Behind the swinging hood of a benchtop laboratory robot, a fixed panel closes the rear of the roof, flush with its neighbours at 450 mm above the bench. Measured from the case's front and centreline, the shut hood ends at 415 mm, the case at 630 mm, and the bent side covers 230.3 mm to either side; the side frames beneath reach 445 mm above the bench, and four mounting blocks stand against their inner faces, 229 mm out, at 490 and 590 mm back. The hood's two hinge arms pass round the panel's front edge with an inner radius of 38 mm about an axis 452 mm back and 438 mm up; the panel is wiped with ethanol, and 300 are needed a year.

With the rounded corners left to the side covers, this panel can be a flat rectangle. I cut it from ABS sheet and paint it, so it needs neither a form nor a mould. Its 5 mm thickness fills the height from the frames at 445 mm to the roof's face at 450 mm.

It measures 213 x 459.4 mm. That leaves 0.6 mm to each side cover, and 2 mm to the hood, which has to move.

The hinge decides where the front edge lies. At 417 mm back, its upper corner is 35 mm ahead of the axis and 12 mm above it, so √(35² + 12²) = 37.0 mm away, and the arms clear it by 1 mm. An edge 2 mm further forward would be 38.9 mm away, and the arms would hit it.

The mounting blocks are bonded to the underside, so no screw goes through the roof.

CAD program (CadQuery, mm):

```python
"""Top panel."""

import cadquery as cq

DEPTH = 630
HEIGHT = 450
SKIN = 5
SEAM = 2
SEAM_X = 416
SEAM_Y = 230  # the roof is butted to the bent sides
CEILING = HEIGHT - SKIN

xs = (SEAM_X + SEAM / 2, DEPTH)

result = (
    cq.Workplane("XY", origin=(xs[0], 0, CEILING))
    .box(xs[1] - xs[0], 2 * (SEAM_Y - 0.3), SKIN, centered=(False, True, False))
)
```
